A radio receiver has to be tied down on top of the circuit boards of a small quadcopter. Please design the flat carrier for it.

It drops over four M3 studs on a 30.5 mm square and is held by nylon nuts, 5.5 mm across flats. Once the board, its insulator and the nuts are on, 1.2 mm of stud length is left for the carrier. The boards underneath are live, so it must insulate. Cable ties up to 5 mm wide and 1.5 mm thick will cross it from side to side, near the middle or further out, since receivers differ in size.

The load is a receiver of a few grams, plus vibration. Keep the carrier within 38 mm square. Yearly need: 3,000.

I use 0.8 mm PET sheet, within the 1.2 mm allowed. It insulates, is stiff enough for a few grams and can be die-cut complete with its holes.

The body is a 30 mm square. Its corners would end almost on the stud centres, so each gets a round ear of 2.7 mm radius with a 3.4 mm hole, which brings the overall size to 35.9 mm. Radii of 2 mm blend the ears into the sides.

Two slots, 19 x 3 mm, run lengthwise 5 mm either side of the middle and let a tie sit anywhere along a narrow receiver. Four shorter slots, 8.4 x 2.4 mm, lie 11.8 mm out for wider ones. They take a 5 mm tie and leave 2 mm of sheet to the edge.

Flat on the insulator, the sheet would leave no room for the ties: one 1.5 mm thick would bow it upward and press on the live board. The 1.2 mm of stud is too short for a spacer as well. So each carrier comes with four nylon posts, M3 x 6 with a 6 mm stud, which makes 12,000 a year. They screw onto the studs in place of the 2.4 mm nuts, where they get 1.2 + 2.4 = 3.6 mm of thread, and hold down the board and its insulator. The carrier and the nuts go on top of the posts and take 0.8 + 2.4 = 3.2 mm of their studs. The ties then have 6 mm under the sheet.

CAD program (build123d, mm):

```python
"""Tray. Carries the receiver on posts, 6 mm above the insulator; ties pass through its slots and under it."""

from build123d import *

STACK = 30.5  # flight controller pattern 30.5 x 30.5, M3
LEAF_T = 0.8
LEAF_EAR_R = 2.7
LEAF_HOLE_D = 3.4
TRAY_WAIST = 30
TRAY_BLEND_R = 2
TRAY_LONG_SLOT = (5, 19, 3)  # off the middle, length, width
TRAY_TIE_SLOT = (11.8, 6.8, 8.4, 2.4)  # off the middle, along, length, width


def leaf(width):
    """A square leaf with a pierced ear on each stack post."""
    with BuildSketch(mode=Mode.PRIVATE) as outline:
        Rectangle(width, width)
        with GridLocations(STACK, STACK, 2, 2):
            Circle(LEAF_EAR_R)
        fillet(outline.vertices(), TRAY_BLEND_R)
        with GridLocations(STACK, STACK, 2, 2):
            Circle(LEAF_HOLE_D / 2, mode=Mode.SUBTRACT)
    return outline.sketch


with BuildPart() as tray:
    with BuildSketch():
        add(leaf(TRAY_WAIST))
        off, length, width = TRAY_LONG_SLOT
        with GridLocations(2 * off, 0, 2, 1):
            SlotOverall(length, width, rotation=90, mode=Mode.SUBTRACT)
        off, along, length, width = TRAY_TIE_SLOT
        with GridLocations(2 * off, 2 * along, 2, 2):
            SlotOverall(length, width, rotation=90, mode=Mode.SUBTRACT)
    extrude(amount=LEAF_T)

result = tray.part
```
